- Job: drives the hollow input tube of a robot's column reducer from an offset motor, 4:1.
- Datum: the upward face of the tube's flange, 124 across. Above it the tube is 80 across; the flange has six M6 threads on a 108 circle.
- Pinion: 24 teeth, module 2, 20°, axis 120 mm away, teeth from 1 below the datum to 17 above.
- A 6816 bearing (80 x 100 x 10) sits on the tube; its inner ring rests on the gear 25 above the datum.
- Room: outside the bearing's 100 mm bore a fixed roof lies 20 above the datum.
- Load: 14.4 N m peak at the pinion, both ways; about 990 rpm; greased and enclosed.
- It can be reached only by lifting the column, so it should outlast the other wearing parts.
- 300 a year.

A 4:1 ratio on 24 teeth gives 96 teeth and a pitch circle of 192 mm, which fits the 120 mm centre distance.

The peak is 14.4 x 4 = 57.6 N m, or 600 N at the teeth. On a 16 mm face that bends them with about 600 / (16 x 2 x 0.44) = 43 MPa. Wear matters more than strength, because a worn gear means lifting the column. So it is hobbed in 16MnCr5 and case-hardened, and its bore is then ground to run true on the tube.

The rim's top leaves 4 mm under the roof. An M6 cap head is 6 mm high and would hit it, so the six screws are countersunk.

A hub 88 across rises to 25 mm. It gives the bearing's inner ring a 4 mm wide shoulder and stays inside the 100 mm bore. The teeth are thinned by 0.08 mm, and so are the pinion's, which gives 0.16 mm of backlash.

The model, in build123d:

```python
"""Centre gear."""

import math
from collections import namedtuple
from build123d import *

def around(x, y, radius):
    return (x, y, radius, "centre")


def polar(radius, angle, centre=(0, 0)):
    return (centre[0] + radius * math.cos(math.radians(angle)), centre[1] + radius * math.sin(math.radians(angle)))


def circle_of(radius, count, start=0, centre=(0, 0)):
    return [polar(radius, start + k * 360 / count, centre) for k in range(count)]


DRAFT = 1.2
STOCK = 3
LEAD_IN = 0.8
EDGE = 0.5
CLEARANCE = {3: 3.4, 4: 4.5, 5: 5.5, 6: 6.6, 8: 9, 10: 11, 12: 13.5, 16: 17.5}
SUNK_HEAD = 2.24  # ISO 10642, times the thread
TUBE_D = 80
MODULE = 2
GEAR_TEETH = 96
BACKLASH = 0.08
GEAR_WIDTH = 16
GEAR_HUB = (88, 25)
GEAR_SCREWS = circle_of(54, 6)
Hole = namedtuple("Hole", "at out d depth tap thread ream sink", defaults=(0, 0, False, 0))
Facing = namedtuple("Facing", "at out d stock inner", defaults=(STOCK + 1, 0))
Bore = namedtuple("Bore", "at out d depth cored lead fit", defaults=(0, LEAD_IN, True))
Slot = namedtuple("Slot", "at out along width travel depth")
UP = (0, 0, 1)
DOWN = (0, 0, -1)


def outline(corners, inset=0.0):
    """A closed wire of straights and tangent arcs, counter-clockwise, drawn in by inset."""
    if sum(a[0] * b[1] - b[0] * a[1] for a, b in zip(corners, corners[1:] + corners[:1])) < 0:
        corners = corners[::-1]

    def heading(a, b):
        way = Vector(b[0] - a[0], b[1] - a[1])
        return way.normalized().rotate(Axis.Z, -math.degrees(math.asin((b[2] - a[2]) / way.length)))

    left = lambda v: Vector(-v.Y, v.X)
    posts = [(c[0], c[1], c[2] if len(c) > 3 else 0) for c in corners]
    ways = [heading(a, b) for a, b in zip(posts, posts[1:] + posts[:1])]
    arcs = []
    for k, corner in enumerate(corners):
        come, go, centre, radius = ways[k - 1], ways[k], Vector(corner[0], corner[1]), corner[2]
        turn = math.atan2(come.cross(go).Z, come.dot(go))
        if len(corner) > 3:
            turn, radius = turn % math.tau, radius - inset
        else:
            radius = math.copysign(max(radius - inset * math.copysign(1, turn), min(radius, 2) / 2), turn)
            centre += (left(come) + left(go)) * ((radius + inset) / (1 + come.dot(go)))
        arcs.append([centre - left(come).rotate(Axis.Z, math.degrees(turn) * f) * radius for f in (0, 0.5, 1)])
    edges = []
    for arc, following, way in zip(arcs, arcs[1:] + arcs[:1], ways):
        assert (following[0] - arc[2]).dot(way) > 0, f"radii overlap near {arc[2]}"
        edges += [Edge.make_three_point_arc(*arc), Edge.make_line(arc[2], following[0])]
    return Wire(edges)


def rounded_off(solid, levels, radius):
    edges = [e for e in solid.edges() if any(all(abs((e @ t).Z - z) < 1e-4 for t in (0, 0.5, 1)) for z in levels)]
    return solid.fillet(radius, edges) if radius else solid


def slab(corners, z0, z1, parting=None, inset=0.0, edge=0, draft=DRAFT, on=Plane.XY):
    """An outline extruded from z0 to z1: with draft from the parting, if one is given, and with its free edges rounded."""
    if parting is None:
        solid = Solid.extrude(Face(Pos(0, 0, z0) * outline(corners, inset)), (0, 0, z1 - z0))
    else:
        levels = [z0, parting, z1] if z0 < parting < z1 else [z0, z1]
        solid = Solid.make_loft([Pos(0, 0, z) * outline(corners, inset + abs(z - parting) * math.tan(math.radians(draft))) for z in levels], ruled=True)
    return on * rounded_off(solid, [z for z in (z0, z1) if z != parting], edge)


def spun(profile, on=Plane.XY):
    """A profile of (radius, z) turned about z."""
    return on * Solid.revolve(Face(Wire.make_polygon([(r, 0, z) for r, z in profile])), 360, Axis.Z)


def cutter(feature):
    """The room that a facing, bore, slot or hole takes out of a piece."""
    if isinstance(feature, Slot):
        return slab([around(u * feature.travel / 2, 0, feature.width / 2) for u in (-1, 1)], -feature.depth, 0.5, on=Plane(feature.at, feature.along, feature.out))
    mouth = Plane(feature.at, z_dir=feature.out)
    if isinstance(feature, Facing):
        return spun([(feature.inner / 2, 0), (feature.d / 2, 0), (feature.d / 2, feature.stock), (feature.inner / 2, feature.stock)], mouth)
    r = feature.d / 2
    if isinstance(feature, Bore):
        top = [(r, -feature.lead), (r + feature.lead, 0), (r + feature.lead, 0.5)] if feature.lead else [(r, 0.5)]
        return spun([(0, -feature.depth), (r, -feature.depth), *top, (0, 0.5)], mouth)
    wall = [(0, -feature.depth - r * math.tan(math.radians(31))), (r, -feature.depth)]
    if feature.tap:
        wall += [(r, -feature.thread)] * (feature.thread < feature.depth) + [(feature.tap / 2, -feature.thread)]
    top = wall[-1][0]
    wall += [(top, top - feature.sink / 2), (feature.sink / 2, 0), (feature.sink / 2, 0.5)] if feature.sink else [(top, 0.5)]
    return spun([*wall, (0, 0.5)], mouth)


def machine(*groups):
    """Cuts each group of features out of the piece that is being built."""
    for features in groups:
        add([cutter(f) for f in features], mode=Mode.SUBTRACT)


def broken(profile, size=EDGE):
    """The profile, counter-clockwise, with its outside corners chamfered."""
    if sum(a[0] * b[1] - b[0] * a[1] for a, b in zip(profile, profile[1:] + profile[:1])) < 0:
        profile = profile[::-1]
    points = []
    for a, b, c in zip(profile[-1:] + profile[:-1], profile, profile[1:] + profile[:1]):
        come, go = Vector(b) - Vector(a), Vector(c) - Vector(b)
        if b[0] > 0 and come.normalized().cross(go.normalized()).Z > 0.9 and min(come.length, go.length) > 2 * size:
            points += [tuple(Vector(b) - come.normalized() * size)[:2], tuple(Vector(b) + go.normalized() * size)[:2]]
        else:
            points.append(b)
    return points


def section(profile):
    return Face(Wire.make_polygon([(r, 0, z) for r, z in profile]))


def clear(points, size, top, depth, sunk=False):
    return [Hole((*p, top), UP, CLEARANCE[size], depth + 1, sink=round(SUNK_HEAD * size, 1) if sunk else 0) for p in points]


def tip_radius(teeth):
    return MODULE * (teeth + 2) / 2


def toothed(teeth):
    """The outline of a spur gear with a 20 degree involute, a tooth on +x."""
    pitch = MODULE * teeth / 2
    base, root, tip = pitch * math.cos(math.radians(20)), pitch - 1.25 * MODULE, tip_radius(teeth)
    involute = lambda r: math.tan(math.acos(base / r)) - math.acos(base / r)
    half = lambda r: math.degrees((math.pi * MODULE / 2 - BACKLASH) / (2 * pitch) + involute(pitch) - involute(max(r, base)))
    low, step, edges = max(base, root), 360 / teeth, []
    for k in range(teeth):
        at = lambda r, side, turn=k * step: polar(r, turn + side * half(r))
        flank = lambda side: [Edge.make_three_point_arc(at(low, side), at((low + tip) / 2, side), at(tip, side))] + ([Edge.make_line(at(root, side), at(low, side))] if low > root else [])
        edges += [*flank(-1), Edge.make_three_point_arc(at(tip, -1), polar(tip, k * step), at(tip, 1)), *flank(1),
                  Edge.make_three_point_arc(at(root, 1), polar(root, (k + 0.5) * step), at(root, -1, (k + 1) * step))]
    return Face(Wire(edges))


GEAR_BLANK = broken([(TUBE_D / 2, 0), (tip_radius(GEAR_TEETH), 0), (tip_radius(GEAR_TEETH), GEAR_WIDTH), (GEAR_HUB[0] / 2, GEAR_WIDTH), (GEAR_HUB[0] / 2, GEAR_HUB[1]), (TUBE_D / 2, GEAR_HUB[1])])
GEAR_HOLES = clear(GEAR_SCREWS, 6, GEAR_WIDTH, GEAR_WIDTH, True)

with BuildPart() as gear:
    extrude(toothed(GEAR_TEETH), GEAR_WIDTH, UP)
    revolve(section([(r, z) for r, z in GEAR_BLANK if z > GEAR_WIDTH - 1 and r < GEAR_HUB[0]] + [(TUBE_D / 2, GEAR_WIDTH)]), Axis.Z)
    machine([Bore((0, 0, 0), DOWN, TUBE_D, GEAR_WIDTH + 1, lead=EDGE)], GEAR_HOLES)

result = gear.part
```
